- Draws cooling air out of an alternator's housing, turning either way at up to 10,000 rpm.
- Datum: shaft axis, and the front face of a spacer (25.1 bore, 36 outside) behind the fan; forward is positive, in mm.
- Shaft: 22.22 diameter. Its key is 6 wide, rises to 13.6 from the axis and runs from 1 to 15.
- The pulley's rear face lies at 16. A nut clamps pulley, fan and spacer with 33 kN.
- The housing's flat front is at −4.5. Its air outlets lie between 46.5 and 65.5 from the axis.
- The engine leaves 190 of width.
- 80 °C air with dust and salt.
- 30,000 a year.

Since it may turn either way, the 11 blades are straight and radial. They are 14.5 mm high and run from 32 mm radius, inside the air outlets, to the rim at 86 mm. Their edges pass 1.5 mm from the housing.

At 10,000 rpm the rim moves at 90 m/s, which puts about 2,700 × 90² = 22 MPa in a plain rim; the blades add to it. Ribs 9 mm high tie the blades to the hub, so that the 3 mm disc doesn't dish.

A380 aluminium is die cast, with all blades on one side so that a plain two-part die releases them. The hub carries the nut's force: 33 kN on about 420 mm² at the spacer is 79 MPa. The bore is reamed to 22.25 mm to slip on, and a 6.05 mm keyway is broached through. Paint keeps off the salt.

The part in FreeCAD (millimetres):

```python
"""Fan. Z runs along the shaft toward the rear, against the brief's direction, and the spacer's front face is at z = -86."""

from math import hypot, radians, tan
import FreeCAD as App
import Part
from FreeCAD import Vector

STOCK = 0.5
KEYWAY_W = 6.05
KEYWAY_TOP = 13.9
FAN_R = 86
FAN_FRONT = -100.5
FAN_T = 3
FAN_BACK = -83
BLADES = 11
FAN_PAD = -102
FAN_HUB = -86
FAN_BORE = 22.25

ORIGIN = Vector(0, 0, 0)
Z_AXIS = Vector(0, 0, 1)


def slope(degrees):
    return tan(radians(degrees))


def section(*corners):
    """A half section through (radius, z) or (radius, z, corner radius), revolved about Z."""
    points = [Vector(corner[0], 0, corner[1]) for corner in corners]
    solid = Part.Face(Part.makePolygon(points + points[:1])).revolve(ORIGIN, Z_AXIS, 360)
    for x, z, *radius in corners:
        if radius:
            edges = [e for e in solid.Edges
                     if e.isClosed() and e.Vertexes[0].Point.distanceToPoint(Vector(x, 0, z)) < 0.01]
            solid = solid.makeFillet(radius[0], edges)
    return solid


def drafted_bar(length, width, height):
    """A bar along X, centred on Z, with 2 degrees of draft on its long sides."""
    x, bottom = -length / 2, width / 2
    top = bottom - height * slope(2)
    profile = Part.makePolygon([
        Vector(x, -bottom, 0), Vector(x, bottom, 0), Vector(x, top, height), Vector(x, -top, height), Vector(x, -bottom, 0),
    ])
    return Part.Face(profile).extrude(Vector(length, 0, 0))


def drafted_blade(length, width, radius, height):
    """A bar with rounded corners and 2 degrees of draft all round."""
    x, y = length / 2 - radius, width / 2 - radius
    quarter = Part.makeCone(radius, radius - height * slope(2), height, ORIGIN, Z_AXIS, 90)
    corners = [
        quarter.rotated(ORIGIN, Z_AXIS, angle).translated(Vector(cx, cy, 0))
        for cx, cy, angle in ((x, y, 0), (-x, y, 90), (-x, -y, 180), (x, -y, 270))
    ]
    ends = drafted_bar(2 * y, length, height).rotated(ORIGIN, Z_AXIS, 90)
    return drafted_bar(2 * x, width, height).multiFuse([ends] + corners).removeSplitter()


def polar_array(shape, radius, z):
    """Copies of the shape around Z, the first one on X."""
    first = shape.translated(Vector(radius, 0, z))
    return [first.rotated(ORIGIN, Z_AXIS, i * 360 / BLADES) for i in range(BLADES)]


def fan_casting():
    """The fan as cast. The web in the hub carries the sprue."""
    back, pad, hub, bore = FAN_FRONT + FAN_T, FAN_PAD - STOCK, FAN_HUB + STOCK, FAN_BORE / 2 - STOCK
    height = FAN_BACK - back
    blade = drafted_blade(60, 3.5, 1.7, height)
    blade = blade.makeFillet(1, [e for e in blade.Edges if abs(e.CenterOfMass.z - height) < 0.01])
    blades = polar_array(blade, 32 + 60 / 2, back)
    fan = section(
        (0, pad), (22, pad), (23.5, FAN_FRONT, 1), (95, FAN_FRONT), (95, back), (18.5, back, 3), (18, hub), (bore, hub),
        (bore - 0.7, pad + 3), (0, pad + 3),
    ).multiFuse(blades).removeSplitter()
    # Blade roots: the edges on the back of the disc that are not centred on the axis
    roots = [
        e for e in fan.Edges
        if abs(e.CenterOfMass.z - back) < 0.01 and hypot(e.CenterOfMass.x, e.CenterOfMass.y) > 1
    ]
    fan = fan.makeFillet(1, roots)
    # Ribs tie the blades to the hub against the dishing at speed
    ribs = polar_array(drafted_bar(20, 2.8, 9), 15 + 20 / 2, back)
    rim = Part.makeCone(
        FAN_R - 0.5 + (FAN_BACK - pad) * slope(1.5), FAN_R - 0.5, FAN_BACK - pad, Vector(0, 0, pad)
    )
    return fan.multiFuse(ribs).removeSplitter().common(rim)


turned = section((0, FAN_PAD - 1), (25, FAN_PAD - 1), (25, FAN_PAD), (FAN_BORE / 2, FAN_PAD), (FAN_BORE / 2, FAN_HUB - 0.5),
                 (FAN_BORE / 2 + 0.5, FAN_HUB), (25, FAN_HUB), (25, FAN_BACK), (0, FAN_BACK))
keyway = Part.makeBox(KEYWAY_TOP, KEYWAY_W, FAN_HUB - FAN_PAD, Vector(0, -KEYWAY_W / 2, FAN_PAD))

result = fan_casting().cut(turned).cut(keyway).removeSplitter()
Part.show(result)
```
